Upper deck of a drone's frame. Datum: centre, x aft. It lies on four arm forks with roots at (±107,±74), axes 50° from x, M3 threads 15 and 30 mm inboard and 12.5 to each side. More M3 threads: posts at (−164,±26), (−132,±26), (±58,±58); leg posts at (0,±53.5), (0,±61). On top go two battery rails, 2.9 mm screws from below at x −39, −1, 37, 75, y ±45; a connector holder, the same screws at (13,54), (28,54); and a flight board on 3.2 mm rubber necks, 45 mm square about (−92,0). A 4 mm latch pin drops in at (109,−24). Looms pass at (−78,±36), and a 25 by 10 connector, leads attached, at (−31,58.5). Each fork pushes inward with 200 N; the leg posts push toward each other with 250 N. Room: x −175 to 125, y ±80, but ±40 ahead of x −130.

The large loads lie in the plane of the deck, so a flat sheet carries them well. I laser-cut it from 2 mm 6061-T6 and anodise it; windows of any shape then need no tooling.

The metal stays where the forces run: a cross from fork to fork, a bar between the two leg posts, and a rib under each battery rail. The rest is cut out, with 2.5 mm corners so that no window starts a crack.

Screw holes are 3.4 mm. The latch pin gets a 6 mm hole, 1 mm of room all round, so that it finds its way in unaided. The looms pass slots of 26 by 12, which leave room for rubber edging, since the sheet would chafe them. The connector's slot is 32 by 16, enough for its 25 by 10 outline with edging fitted, and a 4 mm rim round it keeps it closed, since it reaches 0.5 mm past the deck's edge at y 66. This rim overlaps the battery rail's screw hole at (−39,45) by 0.2 mm. Added after the hole, it would leave it 3.2 mm across, and the 2.9 mm screw only 0.05 mm of room on that side, not 0.25. So I cut the screw holes after the rim, and that one too is the full 3.4 mm.

The model, in FreeCAD:

```python
"""Upper plate. Its windows leave a cross from fork to fork, a bar between the leg posts and a rib under each rail."""

import math
import FreeCAD as App
import Part
from FreeCAD import Vector

ROOT_X, ROOT_Y, ARM_ANGLE = 107, 74, 50
CLEAR = {2: 2.4, 2.5: 2.9, 3: 3.4, 4: 4.5}  # clearance drills
PLATE_T = 2
PLATE_NOSE, PLATE_NECK, PLATE_WAIST, PLATE_TAIL = (-170, 31), -122, (63, 66), 115
NOSE_WINDOW_X, NOSE_WINDOW, ROOT_WINDOW_L, WINDOW_R = -145, (42, 42), 15, 2.5
UPPER_BAY = [(3, 8), (44, 40), (3, 40)]
UPPER_APEX, UPPER_REAR_WINDOW = 7, [(53, 36), (103, 36)]  # the right halves of the two large windows, from their apexes
UPPER_FRONT_WINDOW = [(-61, 42), (-61, 17), (-75, 17), (-75, 26), (-95, 26), (-95, 33), (-109, 40)]
RIM_WINDOWS, RIM_WINDOW_W = [(-29, -56, 46), (29, -56, 46), (43, 56, 18)], 12  # outside the rails: x, y, length
NOSE_POSTS = [(x, y) for x in (-164, -132) for y in (26, -26)]
MID_POSTS = [(x, y) for x in (-58, 58) for y in (58, -58)]
LOOM_SLOTS, CABLE_SLOT = [(-78, 36), (-78, -36)], (26, 12)
LEAD_SLOT_AT, LEAD_SLOT, LEAD_SLOT_RIM = (-31, 58.5), (32, 16), 4  # the battery socket passes it with its leads on
FORK_FACE = -10
FORK_BACK = -34
FORK_HALF = 16
FORK_SCREWS = [(x, y) for x in (-15, -30) for y in (12.5, -12.5)]
FORK_GAP = 16
LEG_POST_SCREWS = [(0, 53.5), (0, 61)]
RAIL_X = 18
RAIL_HOLES = (-57, -19, 19, 57)
RAIL_SCREW_Y = 45
HOLDER_SCREWS = [(13, 54), (28, 54)]
LOCK_AT = (109, -24)
LOCK_HOLE = 6
FLIGHT_X = -92
FLIGHT_SQUARE = 45
BOARD_HOLE = 3.2
FLIGHT_HOLES = [(x * FLIGHT_SQUARE / 2, y * FLIGHT_SQUARE / 2) for x in (1, -1) for y in (1, -1)]
COS, SIN = math.cos(math.radians(ARM_ANGLE)), math.sin(math.radians(ARM_ANGLE))
CORNERS = [(-1, 1), (-1, -1), (1, -1), (1, 1)]  # front right, front left, rear left, rear right


def on_root(u, v):
    """A point of the rear right arm in the body's plan."""
    return ROOT_X + u * COS - v * SIN, ROOT_Y + u * SIN + v * COS


def prism(edges):
    """The plate's thickness of a closed profile."""
    return Part.Face(Part.Wire(edges)).extrude(Vector(0, 0, PLATE_T))


def outline(points):
    """A closed prism through points (x, y, corner radius)."""
    arcs = []
    for i, (x, y, radius) in enumerate(points):
        corner = Vector(x, y, 0)
        before = (Vector(*points[i - 1][:2], 0) - corner).normalize()
        after = (Vector(*points[(i + 1) % len(points)][:2], 0) - corner).normalize()
        half = before.getAngle(after) / 2
        reach = radius / math.tan(half)
        middle = corner + (before + after).normalize() * (radius / math.sin(half) - radius)
        arcs.append((corner + before * reach, middle, corner + after * reach))
    edges = []
    for i, (start, middle, end) in enumerate(arcs):
        edges.append(Part.LineSegment(arcs[i - 1][2], start).toShape())
        edges.append(Part.Arc(start, middle, end).toShape())
    return prism(edges)


def both_sides(half):
    return [*half, *[(p[0], -p[1], *p[2:]) for p in reversed(half)]]


def plate_windows(windows, sides=((1, 1),)):
    """Windows with round corners, each repeated on the given sides of the plate's two axes."""
    return [outline([(sx * x, sy * y, WINDOW_R) for x, y in corners]) for corners in windows for sx, sy in sides]


def rectangle(x, y, length, width):
    """The corners of a rectangle centred on (x, y)."""
    return [(x + sx * length / 2, y + sy * width / 2) for sx, sy in CORNERS]


def slot(x, y, length, width):
    """A slot along x, centred on (x, y), of the given overall length."""
    r = width / 2
    left, right = x - length / 2 + r, x + length / 2 - r
    return prism([
        Part.LineSegment(Vector(left, y - r, 0), Vector(right, y - r, 0)).toShape(),
        Part.Arc(Vector(right, y - r, 0), Vector(right + r, y, 0), Vector(right, y + r, 0)).toShape(),
        Part.LineSegment(Vector(right, y + r, 0), Vector(left, y + r, 0)).toShape(),
        Part.Arc(Vector(left, y + r, 0), Vector(left - r, y, 0), Vector(left, y - r, 0)).toShape(),
    ])


def holes(points, diameter):
    return [Part.makeCylinder(diameter / 2, PLATE_T, Vector(x, y, 0)) for x, y in points]


FORK_HOLES = [(sx * x, sy * y) for sx, sy in CORNERS for x, y in (on_root(*p) for p in FORK_SCREWS)]
RAIL_HOLES_AT = [(RAIL_X + x, s * RAIL_SCREW_Y) for x in RAIL_HOLES for s in (1, -1)]
LEG_POST_HOLES = [(x, s * y) for s in (1, -1) for x, y in LEG_POST_SCREWS]
FLIGHT_AT = [(FLIGHT_X + x, y) for x, y in FLIGHT_HOLES]
UPPER_HOLES = FORK_HOLES + NOSE_POSTS + MID_POSTS + RAIL_HOLES_AT + HOLDER_SCREWS + LEG_POST_HOLES

# The outline, with the rim of the lead slot
(ax, ay), (bx, by) = on_root(FORK_FACE, -FORK_HALF - 1), on_root(FORK_FACE, FORK_HALF + 1)
plate = outline(both_sides([
    (*PLATE_NOSE, 5),
    (PLATE_NECK, PLATE_NOSE[1], 6),
    (-ax, ay, 4),
    (-bx, by, 3),
    (-PLATE_WAIST[0], PLATE_WAIST[1], 8),
    (*PLATE_WAIST, 8),
    (bx, by, 3),
    (PLATE_TAIL, ay - 1, 3),
]))
plate = plate.fuse(slot(*LEAD_SLOT_AT, *[size + 2 * LEAD_SLOT_RIM for size in LEAD_SLOT])).removeSplitter()

# A window in the nose and one between each fork's fingers
root_window = [on_root(u, v) for u, v in rectangle(FORK_BACK + ROOT_WINDOW_L / 2, 0, ROOT_WINDOW_L, FORK_GAP)]
cuts = plate_windows([rectangle(NOSE_WINDOW_X, 0, *NOSE_WINDOW)])
cuts += plate_windows([root_window], CORNERS)

cuts += plate_windows([[(-UPPER_APEX, 0), *both_sides(UPPER_FRONT_WINDOW)], [(UPPER_APEX, 0), *both_sides(UPPER_REAR_WINDOW)]])
cuts += plate_windows([UPPER_BAY], CORNERS)
cuts += plate_windows([rectangle(x, y, length, RIM_WINDOW_W) for x, y, length in RIM_WINDOWS])
cuts += holes(FLIGHT_AT, BOARD_HOLE)
cuts += holes([LOCK_AT], LOCK_HOLE)
cuts += [slot(x, y, *CABLE_SLOT) for x, y in LOOM_SLOTS]
cuts.append(slot(*LEAD_SLOT_AT, *LEAD_SLOT))
cuts += holes(UPPER_HOLES, CLEAR[3])

result = plate.cut(cuts)
Part.show(result)
```
